- A loose tile that a child of two pushes into a toy's back to choose a song; it tells the toy which tile it is.
- Datum: socket floor, centred, z outward.
- Socket: 42.7 × 44.7 mm inside at the floor. A rib at the +x wall reaches in to x = 18.4, 2.4 mm wide and 3 mm high.
- Two plungers at (0, ±7) stand 1.4 mm above the floor. This code presses both by 0.9 mm; other codes press one.
- Catches at y = ±22 bear on the base's upper edge at z = 8.4 and let go at about 13 N together.
- Must not fit a cylinder of 31.7 mm.
- Dropped, chewed, wiped.
- 200,000 a year.

What a toddler can grip decides the upper half: an upright plate, 41 mm wide and reaching z = 56, which cannot enter the small-parts cylinder. It is 6 mm thick at the border, with a recess on each face that leaves 2.6 mm, so the ABS does not sink.

The base is 42.3 × 44.3 × 8.4 mm, hollow from below, with walls of about 1.7 mm. Two pegs end 0.5 mm above the socket's floor and push the plungers down the required 0.9 mm. Without a peg, a plunger stays up in the hollow, so other codes only need a peg left out. A notch clears the socket's rib.

Plate and base join in a foot 18 × 3.8 mm. A sideways push of 6.5 × 44 / 56 = 5 N at the top levers the tile out of one catch. The foot then sees 5 × 47 / (18 × 3.8² / 6) = 5.4 MPa, which ABS bears easily. A flat on the base sinks the gate's mark 0.6 mm.

CAD program (CadQuery, mm):

```python
"""Square tile, with Z = 0 on the socket's floor. X runs along the plate; the base, and the socket's axes with it, is turned 5 degrees clockwise under it."""

import math
import cadquery as cq

DRAFT = 0.6
COVE = 0.8
SOCKET_WALL = 1.6
SOCKETS = {"Round": [(24, -24, 23.9), (24, 24, 23.9), (-24, 24, 23.9), (-24, -24, 23.9)],
           "Triangle": [(0, -32, 6.5), (28, 24, 6.5), (-28, 24, 6.5)],
           "Square": [(23, -24, 6), (23, 24, 6), (-23, 24, 6), (-23, -24, 6)]}
CODE_PEGS = [(0, 7), (0, -7)]
TILE_BASE, TILE_T, TILE_YAW, GATE_FLAT = 8.4, 6, {"Round": 15, "Triangle": 0, "Square": 5}, 0.6
TILE_PLATE = [(-10.5, 10, 2), (10.5, 10, 2), (21.5, 31, 6), (0, 66, 10.5), (-21.5, 31, 6)]


def post(at, d, tip, root):
    """A round boss along Z: d across at its tip, wider at its root."""
    wide = d / 2 + (root - tip) * math.tan(math.radians(DRAFT))
    return cq.Workplane(obj=cq.Solid.makeCone(d / 2, wide, root - tip, cq.Vector(*at, tip)))


def contour(corners, grow=0.0, z=0.0):
    """A closed outline through corners (x, y) or (x, y, radius), anticlockwise, moved outward by grow."""
    spots, ends = [cq.Vector(c[0], c[1], z) for c in corners], []
    for k, p in enumerate(spots):
        a, b = (p - spots[k - 1]).normalized(), (spots[(k + 1) % len(spots)] - p).normalized()
        turn = math.atan2(a.cross(b).z, a.dot(b))
        out = cq.Vector(a.y + b.y, -a.x - b.x, 0).normalized()
        p = p + out * (grow / math.cos(turn / 2))
        r = max(corners[k][2] + math.copysign(1, turn) * grow, 0.2) if len(corners[k]) > 2 else 0
        reach = r * abs(math.tan(turn / 2))
        ends.append((p - a * reach, p - out * math.copysign(r / math.cos(turn / 2) - r, turn), p + b * reach) if r else (p,))
    edges = []
    for here, following in zip(ends, ends[1:] + ends[:1]):
        if len(here) > 1:
            edges.append(cq.Edge.makeThreePointArc(*here))
        edges.append(cq.Edge.makeLine(here[-1], following[0]))
    return cq.Wire.assembleEdges(edges)


def slab(corners, tip, root, grow=0.0, draft=DRAFT):
    """A wall, rib or pocket along Z: the outline at its tip, wider at its root."""
    wide = grow + abs(root - tip) * math.tan(math.radians(draft))
    return cq.Workplane(obj=cq.Solid.makeLoft([contour(corners, grow, tip), contour(corners, wide, root)], True))


def tub(corners, tip, root, grow=0.0, r=COVE):
    """A slab whose edges are rounded at its tip: the room in a cup, or the cup's outside."""
    return slab(corners, tip, root, grow).faces("<Z" if tip < root else ">Z").edges().fillet(r)


def oblong(x0, x1, y0, y1):
    """The corners of a rectangle."""
    return [(x0, y0), (x1, y0), (x1, y1), (x0, y1)]


def across(corners, y0, y1, grow=0.0, draft=DRAFT):
    """An outline of (x, z) corners, drawn out from its tip at y0 to its root at y1."""
    return slab(corners, -y0, -y1, grow, draft).rotate((0, 0, 0), (1, 0, 0), 90)


def tile_key(name, grow=0.0):
    """A rib in the socket and a notch in the tile, so that the code pegs meet their own plungers; a triangle needs none"""
    wall = SOCKETS[name][1][0] - SOCKET_WALL
    return [slab(oblong(wall - 3, wall + 0.6, -1.2, 1.2), 3, -0.5, grow)] if name != "Triangle" else []


name = "Square"

inset, yaw = -SOCKET_WALL - 0.25, -TILE_YAW[name]
part = tub(SOCKETS[name], 0, TILE_BASE, inset - 0.09).rotate((0, 0, 0), (0, 0, 1), yaw)
hollow = [tub(SOCKETS[name], TILE_BASE - 1.6, -1, inset - 1.8), *(key.translate((0, 0, 0.3)) for key in tile_key(name, 0.3))]
for s in hollow:
    part = part.cut(s.rotate((0, 0, 0), (0, 0, 1), yaw))

# A flat on the base keeps the gate's vestige off the socket
flat = part.val().BoundingBox().xmin + GATE_FLAT
part = part.cut(slab(oblong(flat - 5, flat, -30, 30), TILE_BASE, -1))

for p in CODE_PEGS:  # code pegs
    part = part.union(post(p, 1.8, 0.5, TILE_BASE - 1).rotate((0, 0, 0), (0, 0, 1), yaw))

for side in (1, -1):
    part = (
        part.union(across(TILE_PLATE, side * TILE_T / 2, 0, -0.4, 7))
        .union(across(oblong(-9, 9, TILE_BASE - 0.5, 12), side * 1.9, 0, draft=2))
        .union(across(oblong(-8, 8, TILE_BASE - 0.5, TILE_BASE + 1), side * 4.2, 0, draft=2))  # the rail at its foot
        .cut(across(TILE_PLATE, side * 1.3, side * 4, -3, 10))
    )

result = part
```
